The floor of a timber grapple's fixed head carries a 3,000 kg load and the slewing drive, outdoors; 40 are needed a year. Measured from the slewing axis (x right, y rear), a slewing ring 346 mm across hangs below on twelve M16 screws on a 306 mm circle, the first at 15 degrees, which reach 18 mm past its top face. It takes grease at (-143, 82). A swivel with a 79.9 mm spigot and four M10 on a 106 mm circle, the first at 45 degrees, hangs inside it. Four motors stand on top at (±268, ±52), each with an 82.5 × 2.8 mm pilot and two M12 106.4 mm apart, on a line at 45 degrees from x toward y; below each, a 72 × 22 mm needle bearing takes 17 kN from the pinion and must centre the motor. Walls are welded on top at x = ±160 to ±175. A manifold is screwed on from below by two M10 at (±80, 260), and guards by four at (±274, ±125).

The plate must hold ring, pinions and motors in line after welding. It is 20 mm S355, laser cut to 716 × 620 mm; the seats are cut once the head is welded, because welding would move them.

- **Ring:** a recess 2 mm deep and 346.2 mm across centres it. The 18 mm left above is threaded M16, so no nuts are needed close beside the walls. Four of the threads come to 4.2 mm from the walls, where an unbroken 8 mm fillet inside would run 3.8 mm into them. It therefore stops for 30 mm at each, while the fillet outside runs on past them.
- **Bearings:** each sits 15 mm deep from below, against a 2 mm lip with a 66 mm hole. The other 7 mm stand below the plate.
- **Motors:** their seats are 82.9 mm wide and 3 mm deep. The 0.2 mm of float each way lets the bearing centre the shaft before the motor is tightened.
- **Grease:** a 9 mm drilling runs inside the plate from the left rear bevel, and a 6 mm hole leads down to the ring. The nipple stays reachable from outside.
- **Screws:** the manifold's holes are plain, 11 mm; the guards' and swivel's are threaded M10.

CAD program (build123d, mm):

```python
"""Base plate."""

import math
from build123d import *

def polar(radius, angle, centre=(0, 0)):
    return (centre[0] + radius * math.cos(math.radians(angle)), centre[1] + radius * math.sin(math.radians(angle)))


def mirrored(half):
    """The whole outline from its right half."""
    return [*half, *((-x, y) for x, y in reversed(half))]


PLATE = 20
NIPPLE_THREAD = 10
NIPPLE_DEPTH = 9
GREASEWAY_D = 9
GREASE_HOLE_D = 6
MODULE = 6
RING_TEETH = 78
PINION_TEETH = 13
RING_BORE = 274
RACE_D = 348
RACE_GAP = 2
RING_RECESS = (RING_BORE - 4, RACE_D - RACE_GAP + 0.2)
INNER_BOLTS = [polar(153, 15 + 30 * k) for k in range(12)]  # the walls' inside fillets stop for 30 mm at the four nearest to them
CENTRES, MOTOR_ANGLE = MODULE * (RING_TEETH + PINION_TEETH) / 2, 11
MOTOR_ANGLES = (-MOTOR_ANGLE, MOTOR_ANGLE, 180 - MOTOR_ANGLE, 180 + MOTOR_ANGLE)
MOTORS = [polar(CENTRES, angle) for angle in MOTOR_ANGLES]
MOTOR_BOLTS = [polar(53.2, angle) for angle in (45, 225)]  # two-bolt flange, 106.4 mm
MOTOR_SEAT = (82.9, 3)
BEARING_D = 72
BEARING_LIP = (66, MOTOR_SEAT[1] + 2)  # its bore, and its underside below the top of the plate
BEARING_SEAT = BEARING_D - 0.03
RACE_GREASE = polar(165, 150)  # the slewing ring is greased through the base plate, from its left rear corner
RING_SEAT = 2
BASE = [(195, -290), (205, -280), (205, -190), (255, -140), (310, -140), (358, -85), (358, 85), (310, 140), (255, 140), (205, 190), (205, 320), (195, 330)]
GUARD_BOLT = (274, 125)
SWIVEL_D = 80
CORE_BOLTS = [polar(53, 45 + 90 * k) for k in range(4)]
MANIFOLD_Y = 190
MANIFOLD_BOLTS = [(-80, 70), (80, 70)]


def half_section(outside, inside=None):
    """Half of a turned piece's section, from (diameter, z) points."""
    inside = inside or [(0, outside[0][1]), (0, outside[-1][1])]
    with BuildSketch(Plane.XZ, mode=Mode.PRIVATE) as section:
        Polygon(*[(d / 2, z) for d, z in (*outside, *reversed(inside))], align=None)
    return section.sketch


def ring_section(d0, d1, start, width):
    return half_section([(max(d0, d1), start), (max(d0, d1), start + width)], [(min(d0, d1), start), (min(d0, d1), start + width)])


def drilling(at, way, d, depth, point=True):
    """What a drill takes: d across, depth at full size, with a 118 degree point."""
    tip = d / 2 / math.tan(math.radians(59)) if point else 0
    return Plane(at, z_dir=way).location * Solid.revolve(half_section([(d, 0), (d, depth)], [(0, 0), (0, depth + tip)]).face(), 360, Axis.Z)


def bore(*sizes, point=True):
    add(drilling(*sizes, point), mode=Mode.SUBTRACT)


def holes(points, d):
    with Locations(*points):
        Circle(d / 2, mode=Mode.SUBTRACT)


def motor_bolts():
    return [(x + dx, y + dy) for x, y in MOTORS for dx, dy in MOTOR_BOLTS]


GUARD_BOLTS = [(sx * GUARD_BOLT[0], sy * GUARD_BOLT[1]) for sx in (1, -1) for sy in (-1, 1)]
MANIFOLD_FEET = [(x, MANIFOLD_Y + y) for x, y in MANIFOLD_BOLTS]
RACE_RUN = (sum(BASE[-3]) + RACE_GREASE[0] - RACE_GREASE[1]) / math.sqrt(2)
RACE_NIPPLE = (*polar(RACE_RUN, 135, RACE_GREASE), PLATE / 2)
RACE_IN = (*polar(-1, 135), 0)
RACE_GREASEWAYS = [(RACE_NIPPLE, RACE_IN, GREASEWAY_D, RACE_RUN + 4), ((*RACE_GREASE, RING_SEAT), (0, 0, 1), GREASE_HOLE_D, PLATE / 2 - RING_SEAT)]

with BuildPart() as plate:
    with BuildSketch() as outline:
        Polygon(*mirrored(BASE), align=None)
        fillet(outline.vertices().filter_by(lambda v: abs(v.Y) < 200), 30)
        holes([(0, 0)], SWIVEL_D)
        holes(MOTORS, BEARING_LIP[0])
        holes(INNER_BOLTS, 16)
        holes(motor_bolts(), 12)
        holes(CORE_BOLTS + GUARD_BOLTS, 10)
        holes(MANIFOLD_FEET, 11)
    extrude(amount=PLATE)
    for x, y in MOTORS:
        bore((x, y, PLATE), (0, 0, -1), *MOTOR_SEAT, point=False)
        bore((x, y, 0), (0, 0, 1), BEARING_SEAT, PLATE - BEARING_LIP[1], point=False)
    revolve(ring_section(*RING_RECESS, 0, RING_SEAT), Axis.Z, mode=Mode.SUBTRACT)
    bore(RACE_NIPPLE, RACE_IN, NIPPLE_THREAD, NIPPLE_DEPTH, point=False)
    for way in RACE_GREASEWAYS:
        bore(*way)

result = plate.part
```
